An arm lever on a wearable support swings on one pin, which is fast in the lever and turns in a fixed hub.

- Datum: the lever's outer face, on the axis. Depths run inward.
- Lever: 0 to 16 mm, with an 8 mm hole.
- Hub: 18 mm long, with two 8 mm lined bushes. Their 1 mm flanges stand out at both ends.
- The lever needs 0.2 mm of end play.
- A 12 mm washer and an M4 screw, 8 mm long, close the inner end. The screw goes in with medium thread lock.
- A sliding part passes 1.1 mm above the lever's outer face, over the pin.
- Load: a cord pulls the lever sideways with 440 N, 7.6 mm outside the datum. Rarely, a stop strikes the lever with 3.4 kN, 23 mm inside the datum.
- Motion: 170° of swing, 500,000 times, without regular greasing.
- Outdoors, with dust.
- Each support has two, so 800 a year.

The load hangs outside the bearing, so bending settles the material. At the lever's inner face the moment is 440 x (7.6 + 16) = 10.4 N m. An 8 mm shank has 49.5 mm³ there, which gives 210 MPa. A stop blow gives 3.4 kN x 7 mm / 49.5 mm³ = 480 MPa for a moment, still to be tested. Tempered stainless 420 bar carries the steady load, resists rust and gives the bushes a hard surface to run on.

The pin has two diameters. In the lever it is 8.03 mm, a press fit. From there on it is 7.96 mm and runs free in the bushes. A short taper joins them, so the pin's thin end passes through the lever before it grips.

Its length is 16 + 18 + 2 + 0.2 = 36.2 mm. The washer is tightened against the pin's end, not the hub, and so the end play needs no setting by feel. But the lever's and the hub's lengths count in it too. With ±0.1 mm on each of the three, it could fall to 0.2 - 0.3 = -0.1 mm, and the washer would clamp the hub. So the lever and the hub with its bushes are measured first, and the pin's end is faced to 0.2 mm more than both together. The washer can rub on the bush's flange at every swing, and only the thread lock keeps the screw from working loose. 

The head is 9.5 mm across and only 0.8 mm high, which leaves 0.3 mm under the sliding part.

The part in build123d (millimetres):

```python
"""Lift pin."""

from math import radians, sin, tan
from build123d import *

TAP_DRILL = {3: 2.5, 4: 3.3, 5: 4.2, 6: 5, 8: 7}
PITCH = {3: 0.5, 4: 0.7, 5: 0.8, 6: 1, 8: 1}
HUB_L = 18
BUSH_FLANGE = 1
END_PLAY = 0.2
END_THREAD = 8.5
LEVER_T = 16


def facing_up(face):
    return face if face.normal_at().Z > 0 else -face


def outline(*corners):
    """A closed face; a corner is (x, y) or (x, y, radius)."""
    corners = [tuple(c) for c in corners]
    points, ends, edges = [Vector(c[:2]) for c in corners], [], []
    for k, (corner, point) in enumerate(zip(corners, points)):
        back, ahead = (points[k - 1] - point).normalized(), (points[(k + 1) % len(points)] - point).normalized()
        radius, half = corner[2] if len(corner) > 2 else 0, radians(back.get_angle(ahead) / 2)
        ends.append((point + back * (radius / tan(half)), point + ahead * (radius / tan(half))))
        if radius:
            crown = point + (back + ahead).normalized() * (radius / sin(half) - radius)
            edges.append(Edge.make_three_point_arc(ends[-1][0], crown, ends[-1][1]))
    edges += [Edge.make_line(a[1], b[0]) for a, b in zip(ends, ends[1:] + ends[:1]) if (a[1] - b[0]).length > 1e-6]
    return facing_up(Face(Wire(edges)))


def turned(*profile):
    """A piece turned about z from its half section (r, z)."""
    with BuildPart() as piece:
        with BuildSketch(Plane.XZ):
            add(outline(*profile))
        revolve(axis=Axis.Z)
    return piece.part


def blind(d, depth, drill=None, run_on=None):
    """A tapped or reamed hole down from z = 0, with the room and the point that its drill leaves."""
    r = (drill or TAP_DRILL[d]) / 2
    floor = depth + (2 * PITCH[d] if run_on is None else run_on)
    step = [(r, -depth), (r, -floor)] if floor > depth else []
    return turned((0, 0), (d / 2, 0), (d / 2, -depth), *step, (0, -floor - 0.6 * r))


FLIP = Rot(180, 0, 0)
LIFT_PIN_L = LEVER_T + HUB_L + 2 * BUSH_FLANGE + END_PLAY
LIFT_PIN_RECESS = (3.3, 1)
LIFT_PIN_PROFILE = [(0, -LIFT_PIN_L), (3.5, -LIFT_PIN_L), (3.98, 0.5 - LIFT_PIN_L), (3.98, -LEVER_T), (4.015, 0.5 - LEVER_T), (4.015, 0), (4.75, 0), (4.75, 0.5), (4.45, 0.8), (0, 0.8)]

with BuildPart() as pin:
    add(turned(*LIFT_PIN_PROFILE))
    with Locations(Pos(0, 0, -LIFT_PIN_L) * FLIP):
        add(blind(4, END_THREAD), mode=Mode.SUBTRACT)
    with Locations((0, 0, LIFT_PIN_PROFILE[-1][1])):
        add(blind(*LIFT_PIN_RECESS, LIFT_PIN_RECESS[0], 0), mode=Mode.SUBTRACT)

result = pin.part
```
